When the helmsman lets go, something has to hold the wheel's shaft against 30 Nm, set by hand. Design the piece that grips it. Take the shaft's axis at the pedestal's rear boss as datum. The shaft is stainless, 31 in diameter, and runs 46 aft to the wheel's hub. The boss is 76 across, and may be drilled and tapped 18 deep outside its 47 mm bearing bore.

The bearing lies flush with the boss. Your piece must keep its outer ring in, without touching the inner ring or the seal. A bought star knob, 40 across with an M8 × 70 stud, does the tightening. The spokes sweep past 61 aft of the boss, and fingers on the knob want 25 of room. It gets wet with salt water. 200 a year.

A slit collar needs no separate shoes or levers. Phenolic laminate can rub on wet stainless without rusting or seizing, and at 200 a year it is milled from plate.

The bore is 31.1, so the released shaft runs free. A 6 mm slit runs up through the bore to a 7 mm web at the top, which acts as the hinge. Two M6 screws hold one half to the boss; the other half is free to close. The knob's stud passes a 9 mm hole in the free half and threads into the fixed one, 27 below the axis. It is 61.5 from the web and the shaft 34.5, so the squeeze on the shaft is 1.8 times the knob's pull. With 3.3 kN from the knob and a friction of 0.2, I estimate a grip of 37 Nm, to be tested.

A recess 41 across and 1 deep clears the inner ring and seal, while the face round it holds the outer ring. At 20 thick, the collar leaves 31 between knob and spokes.

CAD program (CadQuery, mm):

```python
"""Brake collar. Stands on the rear boss at z = 0, and touches only the bearing's outer ring."""

from math import cos, radians, sin
import cadquery as cq

REAR_BOSS_D = 76
SHOULDER_D = 31
REAR_SHOULDER = 41
BRAKE_T, BRAKE_BORE, BRAKE_SLIT, BRAKE_WEB, BRAKE_DROP = 20, SHOULDER_D + 0.1, 6, 7, 27  # wheel brake: a slit collar on the shaft
BRAKE_PCD = 62
BRAKE_ANGLES = (160, 240)
BRAKE_RECESS = 1
BRAKE_SCREWS = [(BRAKE_PCD / 2 * cos(radians(a)), BRAKE_PCD / 2 * sin(radians(a))) for a in BRAKE_ANGLES]  # across and down from the axle
EDGE_R = 3


def brake_body():
    """Slit downward, which is +y here; a web at the top joins the two halves."""
    half = REAR_BOSS_D / 2
    return (
        cq.Workplane("XY")
        .moveTo(-half, 0)
        .threePointArc((0, -half), (half, 0))
        .lineTo(half, half)
        .lineTo(-half, half)
        .close()
        .extrude(BRAKE_T)
        .edges("|Z and >Y")
        .fillet(EDGE_R)
        .copyWorkplane(cq.Workplane("XY"))
        .circle(BRAKE_BORE / 2)
        .cutBlind(BRAKE_T)
        .copyWorkplane(cq.Workplane("XY"))
        .pushPoints([(0, half)])
        .slot2D(2 * (REAR_BOSS_D - BRAKE_WEB), BRAKE_SLIT, 90)
        .cutBlind(BRAKE_T)
    )


result = (
    brake_body()
    .copyWorkplane(cq.Workplane("XY"))
    .circle(REAR_SHOULDER / 2)
    .cutBlind(BRAKE_RECESS)
    .copyWorkplane(cq.Workplane("XY", origin=(0, 0, BRAKE_T)))
    .pushPoints(BRAKE_SCREWS)
    .hole(6.6)
    .copyWorkplane(cq.Workplane("YZ", origin=(REAR_BOSS_D / 2, 0, 0)))
    .pushPoints([(BRAKE_DROP, BRAKE_T / 2)])
    .cboreHole(8, 9, REAR_BOSS_D / 2)
)
```
